At the end of a drone's arm, this part carries the motor's plate and houses its speed controller. x runs outward from the motor's axis, z up from the tube's.

- The arm tube, 25 mm across, ends at x = -43. It has a 4.2 mm hole in its underside at x = -63.
- A cap closes on this part at z = 0, from x = -90 to -37, with M2.5 screws at x = -80 and -47, y = ±16.5.
- The motor's plate rests at z = 0, from x = -36.5 to 31.5, 48 mm wide. Its M2.5 screws are at (-29, ±16.5) and (26, ±19.5).
- The controller is 40 × 24 × 7 mm, with a 30 × 16 mm heat sink below that needs outside air. The socket for the motor's plug stands 5 mm higher, on its rear end.
- The motor lifts with 36 N and twists with 0.6 N m.
- Folded arms lie alongside: keep within 30 mm of the centre line.
- 2,400 a year, a quarter in a signal colour.

Tube seat, controller housing and plate support fall into one moulding in PA6-GF30, and the signal colour needs only other granules. It opens upward, so the mould parts without slides; walls run from 1.8 mm on the nose's slopes to 2.9 mm on the neck's flats, with 1° of draft on the steep faces.

The rear is the lower half of an eight-sided neck with a 25.2 mm seat, bonded to the tube. A 4 mm peg in the tube's hole sets the mount upright. The front is a bowl 52 mm wide with sloping sides. Its floor has a 30.6 × 16.6 mm window, through which the heat sink meets the air. A hollow nose closes the front beyond the motor's plate and brings the length to 136 mm.

Eight bosses have 3.5 mm holes 6 mm deep for M2.5 heat-set inserts; the cap's four are 8 mm across, the motor plate's four 6.8 mm at the rim. Threads cut straight into nylon would wear when a motor or controller is changed.

A web 5 mm wide joins each of the two front bosses to the bowl's wall, from the rim down. Without it, a slit 0.5 mm wide and 3.5 mm deep would part them, and the thin fin of steel that forms it would soon break. Beside the web, the steel is 1.6 mm thick at its root.

CAD program (build123d, mm):

```python
"""Mount tray. Lower half of the neck, and the bowl that holds the speed controller under the motor plate."""

import math
from functools import cache
from build123d import *

UP = (Align.CENTER, Align.CENTER, Align.MIN)
DOWN = (Align.CENTER, Align.CENTER, Align.MAX)
DRAFT = 1.0
PEG_X = -63
PEG_D = 4
PEG_L = 1.6
SOCKET_BORE = 25.2
NECK_X, NECK_HALF, NECK_BLEND = -90, 15.5, 4
NECK_SCREWS = [(x, y) for x in (-80, -47) for y in (-16.5, 16.5)]
BOSS_D = 8
BOSS_H = 8
INSERT_D = 3.5
INSERT_HOLE = 6
BOWL_PLAN = [(-46, 17), (-18, 26), (34, 26)]
NOSE_PLAN = [(36, 26), (46, 16)]
BOWL_BAND, BOWL_SLOPE, MOUNT_WALL = 3, 36, 2.4
NOSE_X, NOSE_H, NOSE_SLOPE = 32, 5, 42
PLATE_SCREWS = [(x, side * y) for x, y in ((-29, 16.5), (26, 19.5)) for side in (-1, 1)]
BOSS_WEB = 5
ESC_X = -6
ESC_L = 40
SINK_L = 30
SINK_W = 16
FLOOR_Z = MOUNT_WALL - NECK_HALF


def both_sides(half):
    """A whole outline from the half that lies toward +y, listed along +x."""
    return [*[(x, -y) for x, y in half], *reversed(half)]


def neck(end, front):
    """The upper half of the eight-sided neck; front is its end's outline as seen from the side."""
    flat = NECK_HALF * math.tan(math.radians(22.5))
    lean = math.tan(math.radians(DRAFT))
    with BuildPart() as half:
        with BuildSketch(Plane.YZ.offset(NECK_X)) as section:
            Polygon((NECK_HALF, 0), (NECK_HALF - flat * lean, flat), (flat, NECK_HALF), (-flat, NECK_HALF),
                    (flat * lean - NECK_HALF, flat), (-NECK_HALF, 0), align=None)
            fillet(section.vertices().filter_by(lambda v: v.Y > 1), NECK_BLEND)
        extrude(amount=end - NECK_X)
        with BuildSketch(Plane.XZ):
            Polygon((NECK_X, 0), (end, 0), *front, (NECK_X + NECK_HALF * lean, NECK_HALF), align=None)
        extrude(amount=NECK_HALF + 1, both=True, mode=Mode.INTERSECT)
    return half.part


def bowl(plan, inset, depth):
    """A steep band under the rim, then sides that slope in."""
    with BuildPart() as solid:
        with BuildSketch():
            Polygon(*both_sides(plan), align=None)
            if inset:
                offset(amount=-inset, kind=Kind.INTERSECTION)
        extrude(amount=-BOWL_BAND, taper=DRAFT)
        extrude(solid.faces().sort_by(Axis.Z)[0], depth - BOWL_BAND, taper=BOWL_SLOPE)
    return solid.part


def hood(inset, height):
    """The faceted nose in front of the motor plate."""
    start, lean = NOSE_X + inset, (NOSE_H + BOWL_BAND) * math.tan(math.radians(DRAFT))
    with BuildPart() as solid:
        with BuildSketch(mode=Mode.PRIVATE) as plan:
            Polygon(*both_sides([BOWL_PLAN[1], *NOSE_PLAN]), align=None)
            if inset:
                offset(amount=-inset, kind=Kind.INTERSECTION)
        extrude(plan.sketch, height, taper=NOSE_SLOPE)
        extrude(plan.sketch, -BOWL_BAND, taper=-DRAFT if inset else DRAFT)
        with BuildSketch(Plane.XZ):
            Polygon((start, -BOWL_BAND), (2 * start, -BOWL_BAND), (2 * start, NOSE_H), (start + lean, NOSE_H), align=None)
        extrude(amount=NOSE_X, both=True, mode=Mode.INTERSECT)
    return solid.part


@cache
def tray_body():
    shell, dish, nose = neck(-32, [(-33, NECK_HALF)]), bowl(BOWL_PLAN, 0, NECK_HALF), hood(0, NOSE_H)
    with BuildPart() as body:
        add(shell, rotation=(180, 0, 0))
        add([dish, nose])
        with Locations(*NECK_SCREWS, *PLATE_SCREWS):
            Cone(BOSS_D / 2 - 0.4, BOSS_D / 2, BOSS_H, align=DOWN)
    return body.part


@cache
def nose_pocket():
    return hood(MOUNT_WALL, NOSE_H - MOUNT_WALL)


body, room, pocket = tray_body(), bowl(BOWL_PLAN, MOUNT_WALL + 0.2, -FLOOR_Z), nose_pocket()
with BuildPart() as tray:
    add(body)
    with BuildPart(mode=Mode.SUBTRACT):
        add(room)
        with Locations(*NECK_SCREWS, *PLATE_SCREWS):
            Cone(BOSS_D / 2 - 0.1, BOSS_D / 2 - 0.6, NECK_HALF, align=DOWN, mode=Mode.SUBTRACT)
        with BuildSketch():  # webs from the front bosses to the wall, in place of a slit too thin for the mould
            with Locations(*[(x, math.copysign(BOWL_PLAN[-1][1], y)) for x, y in PLATE_SCREWS[2:]]):
                Rectangle(BOSS_WEB, 2 * (BOWL_PLAN[-1][1] - PLATE_SCREWS[-1][1]))
        extrude(amount=-NECK_HALF, taper=-DRAFT, mode=Mode.SUBTRACT)
        with Locations(Location((NECK_X - 1, 0, 0), (0, 90, 0))):
            Cylinder(SOCKET_BORE / 2, ESC_X - ESC_L / 2 - NECK_X, align=UP)
    add(pocket, mode=Mode.SUBTRACT)
    with Locations((PEG_X, 0, -SOCKET_BORE / 2 - 0.1)):
        Cone(PEG_D / 2, PEG_D / 2 - 0.1, PEG_L, align=UP)
    with Locations((ESC_X, 0, FLOOR_Z)):  # the heat sink looks out here
        Box(SINK_L + 0.6, SINK_W + 0.6, MOUNT_WALL, align=DOWN, mode=Mode.SUBTRACT)
    with Locations(*NECK_SCREWS, *PLATE_SCREWS):
        Cylinder(INSERT_D / 2, INSERT_HOLE, align=DOWN, mode=Mode.SUBTRACT)

result = tray.part
```
